Behind each tine of a scrap grab runs a hydraulic cylinder with a hose beside it, and this wall keeps knocks off the barrel's lower part and the hose's end. It closes the back of a box between two side plates, which are 5 mm thick and 80 mm apart over their outer faces, along a straight edge 166 mm long. When the tine swings open, a 13.4 mm rubber hose comes to lie over the wall's upper edge and must not be cut. 600 a year are needed, for outdoor work.

A flat rectangle does the job: 166 x 80 mm, laser-cut from 5 mm S355, the same thickness as the side plates it is welded to. At the full 80 mm it covers both plates' edges, so the seams lie at the outer corners of the box.

The hose decides the upper edge. A square edge would press a line into the rubber, so the inner face is ground away at 8 degrees, 2.5 mm deep at the edge and running out after 18 mm. The hose then lies on a slope, and the edge keeps half its thickness. The slope alone would still meet the end face in a sharp corner of 98 degrees, which can cut a hose that bends across it, so that corner is rounded to a 2 mm radius before the wall is welded in. The two long outer corners are dressed with a 2 mm chamfer along the seams. Over the full width, the slope would also run over the side plates' edges, and leave a gap in the top 18 mm of each seam, 2.5 mm wide at the end. It is ground across the middle 68 mm only, which ends 1 mm short of each plate, so that the wall lies on both plates over its whole length.

The model, in build123d:

```python
"""Guard wall."""

from math import hypot
from build123d import *

TINE_W, RIB_T = 80, 5
GUARD_TOP, GUARD_BOTTOM = (166, -45), (182, -210)
GUARD_LENGTH = hypot(GUARD_BOTTOM[0] - GUARD_TOP[0], GUARD_BOTTOM[1] - GUARD_TOP[1])
GUARD_LEAD, GUARD_LEAD_ANGLE = 2.5, 8  # a long relief inside the top edge lets the long hose lie flat there when the tine is open
GUARD_LEAD_W, GUARD_LEAD_R = 68, 2  # the relief stays between the ribs, and its corner with the end face is rounded, so that it can't cut the hose
GUARD_CORNER = 2  # the box's two corner seams are dressed


def guard_wall_outline():
    with BuildSketch() as wall:
        Rectangle(GUARD_LENGTH, TINE_W, align=(Align.MIN, Align.CENTER))
    return wall.sketch


with BuildPart() as wall:
    extrude(guard_wall_outline(), RIB_T)
    split(bisect_by=Plane(origin=(0, 0, GUARD_LEAD), z_dir=Vector(0, 0, 1).rotate(Axis.Y, GUARD_LEAD_ANGLE)), keep=Keep.TOP)
    fillet(wall.edges().filter_by(Axis.Y).group_by(Axis.X)[0].sort_by(Axis.Z)[0], GUARD_LEAD_R)
    with GridLocations(1, (TINE_W + GUARD_LEAD_W) / 2, 1, 2):  # full thickness over both ribs
        Box(GUARD_LENGTH, (TINE_W - GUARD_LEAD_W) / 2, RIB_T, align=(Align.MIN, Align.CENTER, Align.MIN))
    chamfer(wall.edges().filter_by(Axis.X).group_by(Axis.Z)[-1], GUARD_CORNER)

result = wall.part
```
